Along each side of a carrier's sealed steel hull hang two motor controllers of 240 g. This part holds both of them to the 1.5 mm side sheet, whose painted outer face must show no mark and have no hole. Measured from the middle of the part, the controllers' centres are 88 mm to either side, at one height. Each has a base of 136 × 66 mm and 3 mm thick, with two 6 mm holes, at (60, 22) and (−60, −22) mm from its own centre. The controllers must come off with a spanner from inside. The flat of the hull side is about 150 mm high, and 384 mm are free lengthwise. Left and right sides carry the same controllers, and 600 parts are needed a year.

Fasteners pressed or welded straight into the hull side would show outside or pierce it. So the studs go into a plate of their own, and the plate is spot welded to the hull's inner face, with a broad flat electrode outside that keeps the painted side smooth.

It is 1.5 mm mild steel like the side it joins, which suits spot welding, and is only laser cut. Four 5 mm holes take M5 clinch studs, whose heads lie flush in the back, so the plate sits flat on the hull.

The two controllers span 2 × 88 + 136 = 312 mm. A plate of 320 × 68 mm supports their bases over the full face and leaves 4 mm at each end and 1 mm above and below. The corners have a 5 mm radius. The hole pattern stays the same after half a turn, so one plate fits both sides of the hull.

The part in CadQuery (millimetres):

```python
"""Controller mount. Spot welded inside the hull's side, so that the clinch studs of two controllers leave no mark on it."""

import cadquery as cq

SIDES = (1, -1)
HULL_T = 1.5
DRIVER_L = 104
DRIVER_X = 88
DRIVER_STUDS = [(e * (DRIVER_L / 2 + 8), e * 22) for e in SIDES]
MOUNT_L = 320
MOUNT_W = 68
STUD_D = 5

mount = (
    cq.Workplane("XY")
    .box(MOUNT_L, MOUNT_W, HULL_T, centered=(True, True, False))
    .edges("|Z")
    .fillet(5)
    .faces(">Z")
    .workplane(origin=(0, 0, HULL_T))
    .pushPoints([(s * DRIVER_X + x, y) for s in SIDES for x, y in DRIVER_STUDS])
    .hole(STUD_D)
)

result = mount
```
